Inside each small roller of a mecanum wheel is a hard core that turns on a pin and carries a soft tread.

- Pin: fixed, ground steel, 2 mm, greased at assembly.
- Hub walls: 13.05 mm from the roller's middle on both sides. The roller may rub on them, but with little drag.
- Tread: a soft elastomer moulded round the core afterwards, 25 mm long, 12 mm across in the middle and 9.1 mm at the ends. It must not creep off.
- Radial load 4.9 N. Thrust along the pin up to 3.7 N, in both directions.
- Dust and hair of classroom floors.
- 108,000 a year, so no bushings and no second operation.

At 108,000 a year and with no bushing, the core itself must be the bearing. I mould it in polypropylene, which runs well on greased steel; 4.9 N on a bore of 2 x 12 mm is only 0.2 MPa.

The bore is 2.15 mm with a straight land of 12 mm in the middle, so the roller doesn't wobble. Only its ends have draft, for the two core pins that meet at the middle.

Outside, the core is 6.8 mm thick at the waist and 6 mm near the ends, roughly following the tread. Then it drops to a 4.6 mm neck. The tread flows in behind these shoulders, 0.7 mm high, and cannot creep off.

Thrust goes through small collars that taper to 3.4 mm and stand 0.4 mm beyond the tread. They rub at a small radius, which keeps the drag low, and leave 0.15 mm to each hub wall.

CAD program (build123d, mm):

```python
"""Roller core."""

import functools
from math import radians, tan
from build123d import *

DRAFT = 0.6
PIN_PLAY = 0.15
ROLLER_L = 25
CORE_D, CORE_WAIST_D, CORE_NECK_D, COLLAR_D, COLLAR_L = 6, 6.8, 4.6, 3.4, 0.4  # pins and collars are greased with silicone grease
PIN_D = 2
CORE_LAND = 12
TOOTH_FACE = ROLLER_L / 2 + COLLAR_L + 0.15


def cored(diameter, narrow, wide):
    """A moulded hole on the z axis: that diameter at height narrow, and opening with the draft toward height wide."""
    depth = abs(wide - narrow)
    return Solid.make_cone(diameter / 2, diameter / 2 + depth * tan(radians(DRAFT)), depth, Plane((0, 0, narrow), z_dir=(0, 0, wide - narrow)))


def core_outline():
    end, collar = ROLLER_L / 2 - 1.2, ROLLER_L / 2 + COLLAR_L
    half = [(CORE_WAIST_D / 2, 0), (CORE_D / 2, end), (CORE_NECK_D / 2, end), (CORE_NECK_D / 2, ROLLER_L / 2), (COLLAR_D / 2, collar), (0, collar)]
    with BuildSketch(Plane.XZ) as outline:
        Polygon(*half, *[(r, -z) for r, z in half[:0:-1]], align=None)
    return outline.sketch


@functools.cache
def make_roller_core():
    """Its shoulders lock the tyre on; it runs on a straight land, and only the ends of its bore have draft"""
    with BuildPart() as core:
        revolve(core_outline(), Axis.Z)
        Hole((PIN_D + PIN_PLAY) / 2)
        add([cored(PIN_D + PIN_PLAY, way * CORE_LAND / 2, way * TOOTH_FACE) for way in (1, -1)], mode=Mode.SUBTRACT)
    return core.part


result = make_roller_core()
```
